- Seals a hand syringe while it draws up and doses 50 ml.
- Runs 92 mm in a glass bore of 26.6 mm, entering over a lead-in that opens to 27.6 mm.
- Datum: its front face. In front is a steel disc, 22 mm across, with a 6 mm hub reaching 8 mm back into the piston. Behind is a 22 mm plate, 10.5 mm from the datum when clamped.
- The user can tighten that clamp by a fraction of a millimetre to take up wear.
- Must hold 5 bar ahead of it and suction when filling.
- Drag under 20 N when wet, yet enough to hold the plunger still against about 1 N.
- Drug contact, alcohol, steam at 134 °C.
- 4,000 a year and spares.

A plain rubber plug would seal, but its whole length would drag. Here only a short band with a 0.9 mm crest bears on the glass. It is 27.1 mm across, so the bore squeezes it by 0.25 mm a side. Behind the band the body drops to 25.7 mm and then tapers to 24.7 mm, clear of the glass. I expect 5 N of drag oiled and 16 N wet, to be tested.

The front tapers down to 25.5 mm, so the piston finds its way over the lead-in. It is 10.7 mm long when free; clamping it to 10.5 mm spreads the rubber outward, and further tightening makes up for wear. The 5.8 mm bore grips the 6 mm hub and seals there.

Silicone stands steam at 134 °C and suits drug contact. It is compression-moulded, with the parting at the band's rear edge, so no flash crosses the sealing surface.

The model, in OpenSCAD:

```openscad
// Piston.

$fn = 192;

PISTON_D = 27.1;
PISTON_BORE = 5.8;
PISTON_L = 10.7;
// only this band bears on the glass, with about 50 N: 5 N of drag with silicone oil, 16 N wet
BAND_Z = 1.1;
BAND_W = 0.9;
// [r, z] or [r, z, fillet radius]
PISTON_OUT = [
    [PISTON_D / 2 - 0.8, 0],
    [PISTON_D / 2, BAND_Z, 0.8],
    [PISTON_D / 2, BAND_Z + BAND_W],
    [PISTON_D / 2 - 0.7, 3.5, 2],
    [PISTON_D / 2 - 1.2, PISTON_L]
];

function xy(c) = [c[0], c[1]];
function unit(v) = v / norm(v);

// The arc of radius r that rounds corner p between its neighbours a and b.
function fillet(a, p, b, r, steps = 12) =
    let (
        u = unit(a - p),
        v = unit(b - p),
        half = acos(u * v) / 2,
        centre = p + unit(u + v) * r / sin(half),
        start = p + u * r / tan(half) - centre,
        from = atan2(start[1], start[0]),
        sweep = sign(cross(p - a, b - p)) * (180 - 2 * half)
    )
    [for (i = [0:steps])
        let (t = from + sweep * i / steps)
        centre + r * [cos(t), sin(t)]];

module outline(corners) {
    n = len(corners);
    polygon([
        for (i = [0:n - 1])
            let (c = corners[i])
            each len(c) > 2
                ? fillet(xy(corners[(i + n - 1) % n]), xy(c), xy(corners[(i + 1) % n]), c[2])
                : [c]
    ]);
}

// A profile, closed along its bore and revolved about z.
module turned(profile, bore = 0) {
    rotate_extrude()
        outline([
            [bore / 2, profile[0][1]],
            each profile,
            [bore / 2, profile[len(profile) - 1][1]]
        ]);
}

turned(PISTON_OUT, PISTON_BORE);
```
